This disc turns inside a self-centring lathe chuck and moves four jaws at once. Measure back from the cavity floor.

It runs on a fixed hub of 79.98 mm, between that floor and a thrust ring at 20.3 mm, which spans 80.5 to 102 mm diameter. The cavity wall is 162 mm across.

In front are the jaw teeth, at 9 mm pitch, 4.35 thick, reaching 4.6 mm behind the floor. Their flanks are curved to 40 mm (round) and 80 mm (hollow) radius. Jaws must move one pitch per turn and hold when the drive is released. Behind, two 12-tooth bevel pinions lie radially, 28.6 mm from the floor: module 2.5, 30° pressure angle, 22 mm face, outer end at 75 mm radius, addendum 0.8 module. The ratio is 5 to 1.

Design torque is 800 N m, and each jaw pushes back with 9.25 kN. Speed reaches 2,200 rpm. Greased, some fine chips. We build 3,000 yearly.

Spiral and gear teeth both see high contact pressure, so the scroll is 20MnCr5, drop forged and case hardened. The spiral is finished after hardening, and the bore and faces are ground from it, so that it turns about its own centre.

The coil is 4.4 mm wide and 5 mm high, which leaves 0.25 mm backlash at the jaw teeth. It runs 3.75 turns from 43 mm radius, just outside the hub, to 76.75 mm. The lead angle stays at about 2° or less, so the jaws can't drive it back. Both ends are rounded.

Sixty bevel teeth give the 5 to 1 ratio. A thrust land out to 94 mm stands behind; the dish round it gives the tooth cutter room to run out. The disc is 20.05 mm thick, for 0.25 mm total end play.

A one-start coil is heavier on one side. The 158 mm rim is set 1.5 mm off centre as a counterweight and still clears the cavity by 0.5 mm.

The model, in CadQuery:

```python
"""Scroll.

z = 0 lies level with the pinions' axes, 28.6 mm behind the cavity floor, and z points forward, to the jaws.
Only CAVITY_FLOOR and PINION_Z are measured from the chuck's front face instead.
"""

from math import acos, asin, cos, hypot, pi, radians, sin, tan
import cadquery as cq

EDGE = 0.5
CAVITY_D = 162
CAVITY_FLOOR = -20.4
HUB_D = 80
PITCH, COIL_W, COIL_START, COIL_TURNS, COIL_H = 9, 4.4, 43, 3.75, 5
MODULE, SCROLL_TEETH, PINION_TEETH, PRESSURE_ANGLE = 2.5, 60, 12, 30
ADDENDUM = {SCROLL_TEETH: 0.85, PINION_TEETH: 0.8}  # in modules
BACKLASH = {SCROLL_TEETH: 0.3, PINION_TEETH: 0.1}  # taken off each tooth
ROOT_CLEARANCE, FACE_W = 0.2, 22  # in modules, in mm
CONE_L = MODULE / 2 * hypot(SCROLL_TEETH, PINION_TEETH)
PINION_Z = -49
SCROLL_D = 158
GEAR_D = MODULE * SCROLL_TEETH
SHOULDER_Z = 19
FRONT_PLAY = 0.05
RIM_OFFSET, RIM_OFFSET_ANGLE = 1.5, 344  # the scroll's rim lies off centre as a counterweight to the coil
SCROLL_FRONT = CAVITY_FLOOR - FRONT_PLAY - PINION_Z
SCROLL_BACK, THRUST_D, DISH_Z = 8.5, 94, 14  # thrust land, and the cutter's run-out round it


def polar(r, angle):
    return r * cos(radians(angle)), r * sin(radians(angle))


RIM_AT = polar(RIM_OFFSET, RIM_OFFSET_ANGLE)


def turned(profile):
    """A solid of revolution about z, from the (radius, z) corners of its section."""
    return cq.Workplane("XZ").polyline(profile).close().revolve(360, (0, 0, 0), (0, 1, 0))


def cone_point(teeth, along, height):
    """(radius, z) on a bevel gear, so far along its pitch cone and so many modules above it."""
    cone, up = asin(MODULE * teeth / 2 / CONE_L), height * MODULE * along / CONE_L
    return along * sin(cone) + up * cos(cone), along * cos(cone) - up * sin(cone)


def gap_section(teeth, along):
    """The outline of a tooth gap so far along the pitch cone: the round root between two involute flanks."""
    cone, alpha, k = asin(MODULE * teeth / 2 / CONE_L), radians(PRESSURE_ANGLE), along / CONE_L
    pitch_r = CONE_L * tan(cone)
    base_r, tip_r = pitch_r * cos(alpha), pitch_r + ADDENDUM[teeth] * MODULE
    working_r = tip_r - sum(ADDENDUM.values()) * MODULE
    low, points = max(base_r, working_r), []
    for i in range(7):
        r = low + (tip_r + MODULE / 10 - low) * (i / 6) ** 2
        roll = acos(base_r / r)
        half = (pi * MODULE / 2 + BACKLASH[teeth]) / 2 / pitch_r + tan(roll) - roll - tan(alpha) + alpha
        points.append((k * (r * cos(half) - pitch_r), k * r * sin(half)))
    others = [(x, -y) for x, y in points]
    root = (k * (working_r - ROOT_CLEARANCE * MODULE - pitch_r), 0)
    way = cq.Vector(sin(cone), 0, cos(cone))
    return (
        cq.Workplane(cq.Plane(way * along, (cos(cone), 0, -sin(cone)), way))
        .moveTo(*others[0])
        .threePointArc(root, points[0])
        .spline(points[1:], includeCurrent=True)
        .lineTo(points[-1][0] + MODULE, 0)
        .lineTo(*others[-1])
        .spline(others[-2::-1], includeCurrent=True)
        .close()
        .val()
    )


def tooth_gap(teeth):
    sections = [gap_section(teeth, along) for along in (CONE_L - FACE_W - 1, CONE_L + 2)]
    return cq.Solid.makeLoft(sections, True)


def spiral(angle, offset=0):
    """A point of the coil's middle line, or beside it."""
    return polar(COIL_START + PITCH * angle / 360 + offset, angle)


def scroll_back():
    """The scroll's back from its thrust land outward: dish, toe of the teeth, tip cone, shoulder."""
    toe = cone_point(SCROLL_TEETH, CONE_L - FACE_W, ADDENDUM[SCROLL_TEETH])
    return [(THRUST_D / 2, SCROLL_BACK), (THRUST_D / 2, DISH_Z), (toe[0], DISH_Z), toe,
            (GEAR_D / 2, toe[1] * GEAR_D / 2 / toe[0]), (GEAR_D / 2, SHOULDER_Z)]


bore, floor, sweep_angle = HUB_D / 2, SCROLL_FRONT - COIL_H, round(360 * COIL_TURNS)
blank = turned([(bore + EDGE, floor), (bore, floor - EDGE), (bore, SCROLL_BACK + EDGE), (bore + EDGE, SCROLL_BACK),
                *scroll_back(), (CAVITY_D / 2, SHOULDER_Z), (CAVITY_D / 2, floor)])
rim = cq.Workplane("XY", origin=(*RIM_AT, 0)).circle(SCROLL_D / 2).extrude(SCROLL_FRONT)

gap = tooth_gap(SCROLL_TEETH)
gaps = cq.Workplane("XY").polarArray(0, 0, 360, SCROLL_TEETH).eachpoint(lambda loc: gap.moved(loc))

inner = [spiral(a, -COIL_W / 2) for a in range(0, sweep_angle + 1, 10)]
outer = [spiral(a, COIL_W / 2) for a in range(0, sweep_angle + 1, 10)]
coil = (
    cq.Workplane("XY", origin=(0, 0, floor))
    .moveTo(*inner[0])
    .spline(inner[1:], includeCurrent=True)
    .sagittaArc(outer[-1], COIL_W / 2)
    .spline(outer[-2::-1], includeCurrent=True)
    .sagittaArc(inner[0], COIL_W / 2)
    .close()
    .extrude(COIL_H)
)

result = blank.intersect(rim).cut(gaps).union(coil)
```
